A delivery robot's battery (160 × 160 × 100 mm, 4.6 kg) goes in and out through a hatch in the floor; this part closes the hatch from below and carries the battery. Take the middle of the battery's underside as datum, level with the floor's underside. The floor has M5 nuts at x ±97, y ±68. Its opening is 170 wide, and 210 wide within 23 of the middle; it ends at y 82 but is open at the front, where moving wheel arms pass about 5 mm from the battery's corners. A strap over the battery is screwed down from above with M4 at x ±94, y ±10. Screw heads of 10.5 mm hang below the floor at x ±112, y 50. Only 5 mm is free under the floor, screw heads included. Hitting a wall at 1 m/s drives the battery forward with about 230 N. Yearly need: 3,000, for dry indoor use.

With 5 mm under the floor, the tray has to be a flat sheet: 1.9 mm of DC01 and a 2.75 mm M5 button head make 4.65. Over the 194 mm between its screws, the battery's 45 N bends it by about 0.2 mm.

The hatch's rear edge stops the battery there, but nothing does at the front. A lip 100 mm wide is therefore bent up to 18 mm, 1 mm clear of the battery, and stops it about 4 mm short of the arms. Its bend carries 100 × 1.9² / 6 = 60 mm³ × 180 MPa = 10.8 N m, which is about 570 N at the tip against 230 N.

The plate is 220 mm wide, to cover the 210 mm opening. Its edges are notched at 14 mm diameter round the two hanging screw heads. The strap's screws need threads that the sheet is too thin for, so it has holes for M4 clinch nuts. It is laser-cut, bent once, tumbled and zinc plated.

CAD program (build123d, mm):

```python
"""Battery tray. Closes the hatch from below; the battery comes out on it. A lip holds the battery at the front, where the hatch is open."""

import math
from build123d import *

SIDES = (1, -1)
X, Y, Z = Vector(1, 0, 0), Vector(0, 1, 0), Vector(0, 0, 1)
CLEAR = {3: 3.4, 4: 4.5, 5: 5.5, 6: 6.6, 8: 9}
CLINCH_HOLE = {3: 4.2, 4: 5.4, 5: 6.4, 6: 8.7}
SHEET = 1.9
GUIDE_X = 112
GUIDE_Y = 50
BATTERY_W = 160
STRAP_W = 40
STRAP_SCREW_X = 94
HATCH_PATTERN = (194, 136)
HATCH_COVER_W = 220
HATCH_COVER_REAR = 88
BATTERY_LIP_W, BATTERY_LIP_H, BATTERY_LIP_PLAY = 100, 18, 1  # the tray's lip stops the battery short of the wheel carriers
HEAD_RELIEF = 14


def tan(degrees):
    return math.tan(math.radians(degrees))


def toward(origin, way, along=None):
    """A plane through a point, with its normal that way."""
    return Plane(origin, x_dir=along, z_dir=way)


def level(points, z, way=Z):
    """Planes at the plan points, all at one height."""
    return [toward((x, y, z), way, X) for x, y in points]


def grid(dx, dy, x=0, y=0):
    """The four corners of a rectangle dx by dy about x, y."""
    return [(x + sx * dx / 2, y + sy * dy / 2) for sx in SIDES for sy in SIDES]


def both_sides(points):
    return [(s * x, y) for s in SIDES for x, y in points]


def holes(places, d, depth, draft=0):
    """Round holes from each plane along its normal."""
    end = d / 2 - depth * tan(draft)
    add([Solid.make_cone(d / 2, end, depth, p) if draft else Solid.make_cylinder(d / 2, depth, p) for p in places], mode=Mode.SUBTRACT)


def flange(edge, out, fold, width, leg, t, angle=90, r=None, corner=3):
    """A bend and its leg on a sheet's edge. edge: the edge's middle, on the face that lies inside the bend."""
    r, across_bend = r or t, Plane(edge, x_dir=out, z_dir=Vector(out).cross(fold))
    with BuildPart() as part:
        root = Plane(Vector(edge) - Vector(fold) * (t / 2), x_dir=across_bend.z_dir, z_dir=out)
        axis = Axis(Vector(edge) + Vector(fold) * r, across_bend.z_dir)
        with BuildSketch(root):
            Rectangle(width, t)
        revolve(axis=axis, revolution_arc=angle)
        end = Face.make_rect(width, t, root).rotate(axis, angle)
        extrude(end, amount=leg)
        if corner:
            tip = part.faces().filter_by(GeomType.PLANE).filter_by(lambda f: f.normal_at().dot(end.normal_at()) > 0.999)[0]
            fillet(tip.edges().sort_by(SortBy.LENGTH)[:2], corner)
    return part.part


def slab(plane, w, h, r, amount, taper=0):
    """A rounded rectangle centred on a plane and extruded along its normal."""
    with BuildPart() as part:
        with BuildSketch(plane):
            RectangleRounded(w, h, r) if r else Rectangle(w, h)
        extrude(amount=amount, taper=taper)
    return part.part


GUIDES = both_sides([(GUIDE_X, GUIDE_Y)])
STRAP_SCREWS = grid(2 * STRAP_SCREW_X, STRAP_W / 2)
HATCH_SCREWS = grid(*HATCH_PATTERN)

front = SHEET - BATTERY_W / 2 - BATTERY_LIP_PLAY
with BuildPart() as part:
    add(slab(toward((0, (front + HATCH_COVER_REAR) / 2, -SHEET), Z, X), HATCH_COVER_W, HATCH_COVER_REAR - front, 8, SHEET))
    add(flange((0, front, 0), -Y, Z, BATTERY_LIP_W, BATTERY_LIP_H - SHEET, SHEET))
    holes(level(HATCH_SCREWS, -SHEET), CLEAR[5], SHEET)
    holes(level(GUIDES, -SHEET), HEAD_RELIEF, SHEET)
    holes(level(STRAP_SCREWS, -SHEET), CLINCH_HOLE[4], SHEET)

result = part.part
```
